- One of two fixed tracks on which a toy robot's head slides 35 mm.
- Heights are from the floor's top; lengths are from the guide's middle.
- Stands on two hexagonal posts, 5.5 mm across flats and 10 mm tall, with M3 threads in their tops, at −40 and +35 mm.
- The posts are also end stops: one corner of each hexagon must keep facing along the track.
- A flat ABS deck with 3.2 mm holes slides on top, its underside at 16.1 mm. Bolt heads, 5.7 × 1.65 mm, must stay below it.
- A keeper slides underneath, its top face at 5.8 mm.
- A slotted beam with nuts in it passes alongside, its face 5 mm from the track's centre line. The two must never touch.
- Load: half of a 116 g head, about 0.6 N. No lubricant.
- 10,000 a year.

The track has to hold the posts' hexagons, hide the bolt heads and offer the deck a smooth edge. An H section does all three. The posts enter the lower channel and bear on the web, and the heads sink into the upper one.

Both channels are 5.8 mm wide. That clears a 5.7 mm head and also traps the posts' 5.5 mm flats, so a corner always faces along the track.

The section is 10 mm high, which leaves 0.3 mm over the keeper. It is 8 mm wide, so the neighbouring beam passes 1 mm away. There are no slots, because a nut's end could catch in one.

PA6 runs dry against ABS at this small load. The mould's two halves part at the middle of the web, with 0.6° of draft on the flanges inside and out, and no slides.

CAD program (build123d, mm):

```python
"""Guide. Narrower than a beam and without slots, so that no nut's end can catch in it.

z = 0 is the middle of the web, 11.1 mm above the floor's top.
"""

import math
from build123d import *

GRID = 5  # pitch of the web's holes
HOLE = 3.2  # clears M3, ISO 273 fine
BEAM = 10  # height of the H section; the guide is narrower
WEB = 2.2
CHANNEL = 6.2
BEAM_L = 90
DRAFT = 0.6  # degrees, on moulded walls
GUIDE_W, GUIDE_CHANNEL = 8, 5.8
TAPER = math.tan(math.radians(DRAFT))


def beam_blank(length, width=BEAM, channel=CHANNEL):
    """The H section with the web's holes, along x; the channels open to +z and -z."""
    half, lean = BEAM / 2, BEAM / 2 * TAPER
    flare = (BEAM - WEB) / 2 * TAPER
    with BuildPart() as beam:
        with BuildSketch(Plane.XZ):
            end = length / 2
            Polygon((end, 0), (end - lean, half), (lean - end, half), (-end, 0), (lean - end, -half), (end - lean, -half), align=None)
        extrude(amount=width / 2, both=True)
        with BuildSketch(Plane.YZ):
            Polygon((-channel / 2, WEB / 2), (channel / 2, WEB / 2), (channel / 2 + flare, half), (-channel / 2 - flare, half), align=None)
            mirror(about=Plane.XZ)
        extrude(amount=length, both=True, mode=Mode.SUBTRACT)
        with GridLocations(GRID, 0, length // GRID + 1, 1):
            Hole(HOLE / 2)
    return beam.part


blank = beam_blank(BEAM_L, GUIDE_W, GUIDE_CHANNEL)
with BuildPart() as guide:
    add(blank)
    with BuildSketch(Plane.YZ):  # draft on the flanges' faces
        side, lean = GUIDE_W / 2, BEAM * TAPER
        Polygon((side, 0), (side - lean, BEAM), (lean - side, BEAM), (-side, 0), (lean - side, -BEAM), (side - lean, -BEAM), align=None)
    extrude(amount=BEAM_L, both=True, mode=Mode.INTERSECT)

result = guide.part
```
